Cover for the vertical drive of a small mill; 200 a year. It keeps chips, spray and fingers out, and must come off for greasing without removing the head in front of it.

Heights are from its lower edge, depths from its front face.

- Back plate: 132 mm wide, M3 threads in both edges, 67 mm deep, at 31, 183 and 255 mm.
- Three arms reach out through the front: one 40 mm wide in the middle, up to 142 mm, and two 12 mm wide at ±48 mm, up to 167 mm. They move 3 mm higher and 93 mm lower. The head's plate passes 2 mm ahead of the front, and a shutter on it covers the openings.
- Motor and brake fill the space from 215 to 270 mm and need air on the far side.
- The nut's grease nipple is on the far side, 32 mm deep, at 107 mm.
- 10 mm buffers meet the back plate's edges at 71 mm.
- A 0.2 kg spray valve hangs on the front, 60 mm to the near side, by M3 screws at 213 and 241 mm.
- The housing's floor stands 2 mm behind the front at the lower edge.
- The spindle's cable and air tube cross 25 to 50 mm above the cover, from the back plate to the head. The valve's air and coolant tubes also come over the top from the back plate.

One sheet of 1.5 mm DC01, laser-cut, bent and painted, makes front, sides and top: 135 mm wide, 274.5 mm high and 71 mm deep.

The three slots are open at the bottom. The spindle's cable and air tube are unplugged first, as they cross above it, and the valve's two tubes are taken off, as they are too short to let the cover go. With six M3 screws out, the cover then lifts straight up past the arms. Each slot is 2 mm wider than its arm and ends 2.5 mm above its highest point.

Five 36 x 4 mm vents lie beside motor and brake, on the far side. An 8 mm hole there lets a grease gun reach the nut, and notches in the rear edges let the buffers through. The sheet is too thin for good M3 threads, so the valve gets clinch nuts in 4.2 mm holes. These begin 2.4 mm from the side's bend, less than two sheet thicknesses, and bending would pull them oval if they were laser-cut to size. So they are laser-cut at 3 mm, which leaves 3 mm to the bend, and drilled to 4.2 mm after bending. The nuts are then pressed in from the open back, with a punch at most 10 mm across, as the side stands 6 mm from their middle.

Open slots leave two tongues, 20 mm wide and about 150 mm long. They give roughly 1 mm per newton at the tip. The floor stops them inward, but they may rattle, which needs a test.

The part in CadQuery (millimetres):

```python
"""Z cover. Its front lies on x = 0, its lower edge on z = 0. The head's three arms reach out through slots, which are open below:
with the spindle's cable and air tube unplugged, the valve's two tubes off and its six screws out it lifts off upward, and bares the grease nipples of the head's guide."""

import cadquery as cq

SIDES = (-1, 1)
CLEARANCE = {3: 3.4, 4: 4.5, 5: 5.5, 6: 6.6, 8: 9}
CLINCH_HOLE = 4.2  # for an M3 self-clinching nut
OVERRUN = 3
HOUSING = 60
NUT_FLANGE_T = 10
NUT_FLATS = 40
NUT_BASE = 34
NUT_HOUSING_L = 30
NIPPLE_AHEAD = (NUT_HOUSING_L + NUT_FLANGE_T) / 2  # of the nut housing's middle
BUFFER_D = 10
X_AXIS_X = 248
X_BUFFER_Z = 1200
SHEET = 1.5
CORNER_GAP = 0.5
CROSS_T = 10
CROSS_W = 132
CROSS_BACK = X_AXIS_X - NUT_BASE
CROSS_FACE = CROSS_BACK - CROSS_T
Z_AXIS_X = CROSS_FACE - HOUSING / 2
Z_NUT_Z = 1256
Z_RAIL_Y = 48
COVER_FRONT, COVER_REAR, COVER_BOTTOM, COVER_TOP = 142, 213, 1129, 1403.5
COVER_SCREWS = (1160, 1312, 1384)
VENT_L, VENT_W, VENTS, GREASE_HOLE = 36, 4, range(1350, 1391, 10), 8  # on the far side
VALVE_Z = 1356
VALVE_SCREW_Y = -60
VALVE_PITCH = 28
RIB_W = 12
RIB_TOP = 1296


def slab(xs, ys, zs):
    """A box between two values on each axis."""
    middle = tuple(sum(v) / 2 for v in (xs, ys, zs))
    return cq.Workplane("XY").box(*(abs(v[1] - v[0]) for v in (xs, ys, zs))).translate(middle)


def across(size, middle=0):
    return middle - size / 2, middle + size / 2


y, top, depth = CROSS_W / 2 - SHEET, COVER_TOP - COVER_BOTTOM - 2 * SHEET, COVER_REAR - COVER_FRONT
bend = 2 * SHEET  # outer radius of the bends

# the front and its two sides
hollow = slab((SHEET, 2 * depth), across(CROSS_W), (-10, top + 10)).edges("|Z").edges("<X").fillet(SHEET)
cover = slab((0, depth), (-y - bend, y + bend), (0, top)).edges("|Z").edges("<X").fillet(bend).cut(hollow)

# the top flange
hollow = slab((SHEET, 2 * depth), across(2 * CROSS_W), (-10, top + SHEET)).edges("|Y").edges("<X and >Z").fillet(SHEET)
lid = slab((0, depth), (-y, y), (0, top + bend)).edges("|Y").edges("<X and >Z").fillet(bend).cut(hollow)
cover = cover.union(lid)

# past the bends the flanges are wider, and close the upper corners
wide = y + SHEET - CORNER_GAP
cover = cover.union(slab((bend, depth), (-wide, wide), (top + SHEET, top + bend)))
for s in SIDES:
    cover = cover.union(slab((bend, depth), (s * (y + SHEET), s * (y + bend)), (0, top + bend)))

# slots for the head's arms
for middle, width, end in ((0, NUT_FLATS, Z_NUT_Z + NUT_HOUSING_L / 2), (-Z_RAIL_Y, RIB_W, RIB_TOP), (Z_RAIL_Y, RIB_W, RIB_TOP)):
    slot_top = end + OVERRUN + 2.5 - COVER_BOTTOM
    cover = cover.cut(slab((0, SHEET), across(width + 2, middle), (slot_top - top, slot_top)).edges("|X").fillet(2))

# vents beside motor and brake, and the way to the nut's nipple with the head up
far_side = cq.Plane(origin=(Z_AXIS_X - COVER_FRONT, CROSS_W / 2, -COVER_BOTTOM), xDir=(1, 0, 0), normal=(0, -1, 0))
cover = cover.cut(cq.Workplane(far_side).pushPoints([(0, z) for z in VENTS]).slot2D(VENT_L, VENT_W).extrude(-SHEET))
cover = cover.cut(cq.Workplane(far_side).moveTo(0, Z_NUT_Z - NIPPLE_AHEAD).circle(GREASE_HOLE / 2).extrude(-SHEET))

cover = cover.cut(
    cq.Workplane("XZ")
    .pushPoints([(CROSS_BACK - CROSS_T / 2 - COVER_FRONT, z - COVER_BOTTOM) for z in COVER_SCREWS])
    .circle(CLEARANCE[3] / 2)
    .extrude(CROSS_W, both=True)
)
cover = cover.cut(slab((CROSS_FACE - 1 - COVER_FRONT, depth), across(2 * CROSS_W), across(BUFFER_D + 2, X_BUFFER_Z - COVER_BOTTOM)))  # lets the buffers meet the back plate
cover = cover.cut(
    cq.Workplane("YZ")
    .pushPoints([(VALVE_SCREW_Y, VALVE_Z + s * VALVE_PITCH / 2 - COVER_BOTTOM) for s in SIDES])
    .circle(CLINCH_HOLE / 2)
    .extrude(SHEET)
)  # laser-cut at 3 mm, and drilled to size after bending, which would pull them oval

result = cover
```
